Close the top and both sides of a bench-top control box that holds mains supplies and driver boards. The user sees it; a repairer takes it off.

Heights are from the box's underside. Two end frames, 264 mm wide and 105 mm high, stand 146 mm apart, and the cover should lie flush with them. Each has a lip reaching 8 mm in under the cover. On the lips' sides are pads, 262.2 mm apart overall, with M3 threaded inserts at height 30 mm, 4 mm in from the frame. The base's side flanges are 261.6 mm apart outside and come up between the cover's sides.

A 50 mm fan in the rear draws air in through the sides, over the boards at mid-height and above. No finger may reach inside. Chips and dust settle on it, and things get put on top. It must be possible to earth it. Yearly need: 400.

Three sides in one piece means a U-shaped fold, open below, which lifts straight off. DC01 steel, 0.91 mm, is laser-cut, bent twice and powder coated. Steel stands things being put on top, and an earth stud can be welded to it.

The thickness follows from the frames: 264 mm outside, less two sheets, leaves 262.2 mm, which just meets the pads and lies flush. The base's flanges then have 0.3 mm on each side. The cover is 145.6 mm long, which leaves 0.2 mm to the frame at each end. At the full 146 mm it would have no play: about 0.08 mm of powder on each end edge would make it 146.16 mm, 0.16 mm too long to drop in. At 145.6 mm, coated, it has about 0.12 mm of play at each end. The holes are placed from the frames, 4 mm in, to meet the inserts.

Each side has 15 upright slots, 3 × 24 mm at 7 mm pitch, centred at half height. They open about 1,050 mm² a side, or 2,100 mm² together, more than the 50 mm fan's own circle. No finger passes a 3 mm slot, and the top stays closed so that chips cannot fall in.

Four 3.6 mm holes, two a side, take the M3 screws.

The model, in FreeCAD:

```python
"""Box cover."""

import FreeCAD as App
import Part
from FreeCAD import Vector

SHEET_CLEAR = 3.6  # for M3 in a folded sheet
BOX_W = 264
BOX_D = 176
BOX_H = 105
SHEET = 0.91
SHEET_R = 1.5
BEZEL_L = 15
BEZEL_LIP = 8
SHELL_GAP = 0.2  # to the frame at each end, for powder and play
SHELL_L = BOX_D - 2 * (BEZEL_L + SHELL_GAP)
SHELL_SCREW = BEZEL_LIP / 2
SHELL_SCREW_Z = 30
SHELL_SCREW_Y = (BEZEL_L + SHELL_SCREW, BOX_D - BEZEL_L - SHELL_SCREW)
VENTS, VENT_PITCH, VENT_W, VENT_H = 15, 7, 3, 24


def rounded_box(width, height, radius):
    """A box as long as the cover, with its two long top edges rounded."""
    box = Part.makeBox(width, SHELL_L, height, Vector(-width / 2, BEZEL_L + SHELL_GAP, 0))
    edges = [e for e in box.Edges if e.CenterOfMass.z > height - 0.01 and abs(e.CenterOfMass.x) > width / 2 - 0.01]
    return box.makeFillet(radius, edges)


def slot(x, y, z):
    """An upright vent slot centred on (x, y, z), facing along x."""
    r = VENT_W / 2
    h = VENT_H / 2 - r
    a, b = Vector(x, y - r, z - h), Vector(x, y + r, z - h)
    c, d = Vector(x, y + r, z + h), Vector(x, y - r, z + h)
    return Part.Face(Part.Wire([
        Part.Arc(a, Vector(x, y, z - h - r), b).toShape(),
        Part.LineSegment(b, c).toShape(),
        Part.Arc(c, Vector(x, y, z + h + r), d).toShape(),
        Part.LineSegment(d, a).toShape(),
    ]))


def shell_side(x):
    """The openings in each side of the cover, as (y, z) of the box."""
    faces = [slot(x, BOX_D / 2 + (i - (VENTS - 1) / 2) * VENT_PITCH, BOX_H / 2) for i in range(VENTS)]
    for y in SHELL_SCREW_Y:
        circle = Part.makeCircle(SHEET_CLEAR / 2, Vector(x, y, SHELL_SCREW_Z), Vector(1, 0, 0))
        faces.append(Part.Face(Part.Wire(circle)))
    return faces


cover = rounded_box(BOX_W, BOX_H, SHEET_R + SHEET)
cover = cover.cut(rounded_box(BOX_W - 2 * SHEET, BOX_H - SHEET, SHEET_R))
cover = cover.cut([face.extrude(Vector(2 * BOX_W, 0, 0)) for face in shell_side(-BOX_W)])

result = cover
Part.show(result)
```
